In a robot's gripper a nut on a screw moves two fingers. Each finger is swung by a pair of these links, one on each face of the hand. Take the link's pivot in the palm as the origin.
- Three 4 mm steel pins join the two links of a pair: in the palm at (0, 0), in the finger at (0, -42), and in the nut's fork at (-18, 0). The pins turn in palm, finger and fork, and must not work loose in the links.
- Palm and finger are 8 mm thick; the links run beside them.
- A second link, 12 mm wide at its end, swings parallel; its pivot in the palm is 20 mm away, on the side opposite the fork.
- The nut pushes with 400 N at most, shared by four links.
- Knocks against objects and benches.
- 80 a year.

A flat bell crank does the job, so the link is laser-cut from 3 mm 6061-T6, and only the holes that matter are finished afterwards. They are reamed to 3.98 mm, which grips the pins by press fit and leaves the turning to palm, finger and fork.

Each link takes 100 N at its lever. At the pivot that bends it with 100 x 18 = 1,800 N mm. The eye there is 12 mm wide with a 4 mm hole, a section modulus of 69 mm³, so the stress is 26 MPa. That leaves plenty for knocks.

The other eyes are smaller, 9 mm at the fork and 11 mm at the finger, and straight edges join them. The inside corner is rounded to 4 mm, so the lever doesn't begin at a notch. Both links of a pair are the same piece, since they lie the same way round. They are tumbled and painted.

The part in CadQuery (millimetres):

```python
"""Inner link."""

import math
import cadquery as cq

DOWEL_HOLE = 3.98
KNUCKLE_R = 6
FINGER_LINK_L = 42
LEVER_L = 18
FINGER_LINK_T = 3


def sin(angle):
    return math.sin(math.radians(angle))


def cos(angle):
    return math.cos(math.radians(angle))


def wraps(circles):
    """For a loop that runs anticlockwise round circles (x, y, radius; negative if it is pressed in from outside): where it meets each, and how far it wraps it."""
    ways = [math.degrees(math.atan2(b[1] - a[1], b[0] - a[0]) + math.asin((a[2] - b[2]) / math.dist(a[:2], b[:2]))) for a, b in zip(circles, circles[1:] + circles[:1])]
    return [(before, (after - before) % 360 - 360 * (r < 0)) for (_, _, r), before, after in zip(circles, ways[-1:] + ways, ways)]


def loop(circles):
    arcs = [[(x + r * sin(way + wrap * k / 2), y - r * cos(way + wrap * k / 2)) for k in range(3)] for (x, y, r), (way, wrap) in zip(circles, wraps(circles))]
    start, middle, end = arcs[0]
    outline = cq.Workplane("XY").moveTo(*start).threePointArc(middle, end)
    for start, middle, end in arcs[1:]:
        outline = outline.lineTo(*start).threePointArc(middle, end)
    return outline.close()


def finger_link(circles, pins):
    return (
        loop(circles)
        .extrude(FINGER_LINK_T)
        .faces(">Z")
        .workplane(origin=(0, 0, FINGER_LINK_T))
        .pushPoints(pins)
        .hole(DOWEL_HOLE)
    )


LINK_PINS = [(0, 0), (0, -FINGER_LINK_L), (-LEVER_L, 0)]


def make_inner_link():
    return finger_link([(0, 0, KNUCKLE_R), (*LINK_PINS[2], 4.5), (-9.5, -9, -4), (*LINK_PINS[1], 5.5)], LINK_PINS)


result = make_inner_link()
```
